A vacuum gauge hangs under the baseplate of a desktop coater and must be open to the chamber above. The part wanted, 40 a year, joins the two. Heights are from the plate's top face.

- The plate is 20 mm thick, with a 26 mm hole; vacuum above, air below.
- Stock seal: O-ring 30 x 2.5 mm. Stock locknut: M25 x 1.5, 6 mm high, of silver-plated stainless steel.
- The gauge has a KF25 flange (40 mm, centring recess 26.2 mm), weighs 0.7 kg and reaches 98 mm below its flange. The joint's ring adds 3.9 mm. Its clamp reaches 6 mm above the upper flange's face.
- A sheet roof lies at -170.
- In the chamber, a loose cup with a 22.5 mm bore is slipped over the part and turned by hand. Below +9 it is 35.4 mm wide inside, to clear the locknut. Its set screw presses inward at +12.5, and its window begins at +17.
- No air may stay trapped on the vacuum side.
- A spanner must be able to hold the part from below.

A 40 mm flange can't pass a 26 mm hole, so this port goes in from below and its locknut sits in the chamber. That also puts the seal under the plate, where air presses it shut.

- **Seal:** a 30 mm step, 1.9 high, stops on the plate and squeezes the O-ring by (2.5 - 1.9)/2.5 = 24%.
- **Vent:** the gap round the 25.4 mm shank now lies on the vacuum side, shut in between nut and O-ring. A 2 mm cross hole empties it into the 19 mm bore.
- **Nose:** above the thread it is 22.3 mm, small enough for the nut to pass over and for the cup to turn on. It ends at +16, just under the cup's window, and gives the set screw a plain surface.
- **Neck:** the flange's face is at -52. Two flats, 24 across, lie from -28 to -40, clear of the clamp, which reaches -46. The gauge ends at -154, above the roof.

It is turned from 304 and left bare; the nut's silver keeps the dry threads from seizing.

The model, in CadQuery:

```python
"""Gauge port. Goes in from below and has its locknut above; z = 0 is the baseplate's underside. KF25."""

from math import radians, tan
import cadquery as cq

KF25 = (40, 26.2, 28)
KF_RIM = 3
KF_RECESS = 2.5
KF_TAPER = 15
BASE_T = 20
PORT_SHANK = 25.4
PORT_THREAD = 25
PORT_PITCH = 1.5
PORT_HEAD_D = 38
PORT_STEP = (30, 1.9)  # centres the O-ring and sets its squeeze, in place of a face groove
GAUGE_DROP, GAUGE_HEAD, GAUGE_BORE, GAUGE_THREAD_H, GAUGE_VENT = 32, 6, 19, 8, 2
GAUGE_NOSE, GAUGE_FLATS = (22.3, 16), (24, 12, -14)  # the cup's seat: diameter, top over the plate's top face; for a spanner: across, width, middle from z = 0


def kf_profile(size, z=0, way=1):
    """Half the section of a KF flange whose face lies at z and looks along way: from the recess's floor round to the tube."""
    flange, recess, tube = size
    back = KF_RIM + (flange - tube) / 2 * tan(radians(KF_TAPER))
    return [(d / 2, z - way * depth) for d, depth in ((recess, KF_RECESS), (recess, 0), (flange, 0), (flange, KF_RIM), (tube, back))]


def root_of(d, pitch):
    """The diameter just under an outside thread."""
    return round(d - 1.3 * pitch, 1)


(nose, top), (across, width, middle) = GAUGE_NOSE, GAUGE_FLATS
root = root_of(PORT_THREAD, PORT_PITCH)
thread_top = BASE_T + GAUGE_THREAD_H
edge = 0.5

profile = [
    (GAUGE_BORE / 2, KF_RECESS - GAUGE_DROP),
    *kf_profile(KF25, -GAUGE_DROP, -1),
    (KF25[2] / 2, -GAUGE_HEAD),
    (PORT_HEAD_D / 2, -GAUGE_HEAD),
    (PORT_HEAD_D / 2, -PORT_STEP[1]),
    (PORT_STEP[0] / 2, -PORT_STEP[1]),
    (PORT_STEP[0] / 2, 0),
    (PORT_SHANK / 2, 0),
    (PORT_SHANK / 2, BASE_T - 4),
    (PORT_THREAD / 2, BASE_T - 4),
    (PORT_THREAD / 2, thread_top - (PORT_THREAD - root) / 2),
    (root / 2, thread_top),
    (nose / 2, thread_top),
    (nose / 2, BASE_T + top - edge),
    (nose / 2 - edge, BASE_T + top),
    (GAUGE_BORE / 2, BASE_T + top),
]
port = cq.Workplane("XZ").polyline(profile).close().revolve(360, (0, 0, 0), (0, 1, 0))

flats = (
    cq.Workplane("XY", origin=(0, 0, middle - width / 2))
    .rarray(1, across + 4, 1, 2)
    .rect(KF25[2], 4)
    .extrude(width)
)
port = port.cut(flats)

# pumps out the gap round the shank
vent = cq.Workplane("XZ").center(0, BASE_T / 2).circle(GAUGE_VENT / 2).extrude(-PORT_SHANK)
port = port.cut(vent)

result = port
```
